The barrel holds a foil pack of sealant while a piston empties it. Packs are 46 to 49 mm across and up to 200 mm long, and the foil can't carry pressure by itself.

A screw cap closes each end. The caps' floors are 215 mm apart, and the barrel seats on both. From each floor the cap has a clear bore of 53.2 mm, and between 6 and 16.7 mm from the floor an internal thread of 5 mm pitch, 55.4 mm across its groove, with 40 degree flanks. Users open the caps by hand.

The piston's springy plastic lip measures 50.5 mm when free and must be lightly pressed in along the way. Its push of 880 N puts 0.45 MPa in the bore, and a blocked nozzle can raise that to 0.8 MPa. The whole gun has to stay light. It is used outdoors, and we sell 50,000 a year.

Pressure alone asks for little wall: at 0.8 MPa, a 1 mm wall sees 0.8 x 25.5 / 1 = 20 MPa. So the barrel is drawn aluminium tube, 52 x 1 mm, of about 93 g. The 50 mm bore passes a 49 mm pack and presses the piston's lip in by 0.25 mm per side.

A 1 mm wall is too thin to cut a 1.2 mm thread into, so the thread is rolled out of it, to 55 mm over the crests. That overlaps the cap's bore by 0.9 mm per side. The alloy is 6061 in the soft T4 temper, and the thread's roots and crests have an inside radius of 1 mm, so that the wall can follow. It thins to 0.85 mm, and to about 0.73 mm across the short cone between the plain end and the thread and 0.76 mm across the cone of the run-out. Under the thread, 5 to 17 mm from each end, the inside opens to 50.9 mm or more, so the piston's lip runs free there and only the plain bore presses it in.

Each end keeps 2.5 mm of plain tube as a pilot into the cap, and a chamfer inside leads the pack in. The tube is sawn, faced and coated between its ends before rolling. The thread's run-out is the place to test under pressure.

The part in CadQuery (millimetres):

```python
"""Barrel."""

from math import cos, radians, sin, tan
import cadquery as cq

BARREL_D, BARREL_L = 52, 215
BORE, LEAD_IN, BARREL_EDGE = 50, 0.4, 0.2  # takes standard foil packs of 300 and 310 ml, 46 to 49 across and up to 200 long
THREAD_D, THREAD_PITCH, THREAD_DEPTH, FLANK, THREAD_Z, THREAD_TURNS = 55, 5, 1.2, 40, 4, 4  # the crest passes +x at THREAD_Z from the end
ROLLED_WALL, ROOT_FLAT, ROOT_R, CREST_R = 0.85, 1, 1, 1.85  # root and crest bend round a radius of one tube wall
PILOT_L, COLLAR_Z, COLLAR_L, RUN_OUT = 2.5, 5, 12, 3  # plain end, threaded length and its cone


def outline(side):
    """The section of a thread's groove, symmetric about x, from the corners (x, y, radius) of one side."""
    (root, flat, root_r), (top, high, crest_r), (_, land, _), (outer, _, _) = side
    bend = tan(radians(45 - FLANK / 2))  # from a corner to the end of its arc, per unit of radius
    a, b = root_r * bend, crest_r * bend
    dx, dy = cos(radians(FLANK)), sin(radians(FLANK))
    return (
        cq.Workplane("XZ")
        .moveTo(root, a - flat)
        .lineTo(root, flat - a)
        .tangentArcPoint((root + a * dx, flat + a * dy), relative=False)
        .lineTo(top - b * dx, high - b * dy)
        .tangentArcPoint((top, high + b), relative=False)
        .lineTo(top, land)
        .lineTo(outer, land)
        .lineTo(outer, -land)
        .lineTo(top, -land)
        .lineTo(top, -high - b)
        .tangentArcPoint((top - b * dx, b * dy - high), relative=False)
        .lineTo(root + a * dx, -flat - a * dy)
        .tangentArcPoint((root, a - flat), relative=False)
        .close()
    )


def helix(side, z):
    """The turns of a thread's groove, from one side (r, z, radius) of its section; it starts on +x at z."""
    path = cq.Wire.makeHelix(THREAD_PITCH, THREAD_PITCH, THREAD_D / 2)
    turn = outline(side).sweep(path, isFrenet=True)
    return [turn.translate((0, 0, z + k * THREAD_PITCH)) for k in range(THREAD_TURNS)]


def barrel_skin(rim, wall, crest_r):
    """All that lies within the barrel's outside (wall = 0) or inside; rim is the half section of its plain end."""
    plain, crest, slope = rim[-1][0], THREAD_D / 2 - wall, tan(radians(FLANK))
    flat, top, land = ROOT_FLAT / 2 + wall * tan(radians(45 - FLANK / 2)), crest + 0.1, THREAD_PITCH / 2 - 0.02
    groove = [(crest - THREAD_DEPTH, flat, ROOT_R + wall), (top, flat + (THREAD_DEPTH + 0.1) * slope, crest_r), (top, land, 0), (crest + 1, land, 0)]
    end = [(0, 0), *rim, (plain, PILOT_L), (crest, COLLAR_Z), (crest, COLLAR_Z + COLLAR_L), (plain, COLLAR_Z + COLLAR_L + RUN_OUT)]
    skin = (
        cq.Workplane("XZ")
        .polyline(end + [(r, BARREL_L - z) for r, z in reversed(end)])
        .close()
        .revolve(360, (0, 0, 0), (0, 1, 0))
    )
    for turn in helix(groove, THREAD_Z - THREAD_PITCH / 2):
        far_turn = turn.rotate((0, 0, 0), (1, 0, 0), 180).translate((0, 0, BARREL_L))
        skin = skin.cut(turn).cut(far_turn)
    return skin


def barrel_rims():
    """Outside and inside of the tube's chamfered end."""
    return [(BARREL_D / 2 - BARREL_EDGE, 0), (BARREL_D / 2, BARREL_EDGE)], [(BORE / 2 + LEAD_IN, 0), (BORE / 2, 2 * LEAD_IN)]


outside, inside = barrel_rims()
barrel = barrel_skin(outside, 0, CREST_R).cut(barrel_skin(inside, ROLLED_WALL, CREST_R - ROLLED_WALL))

result = barrel
```
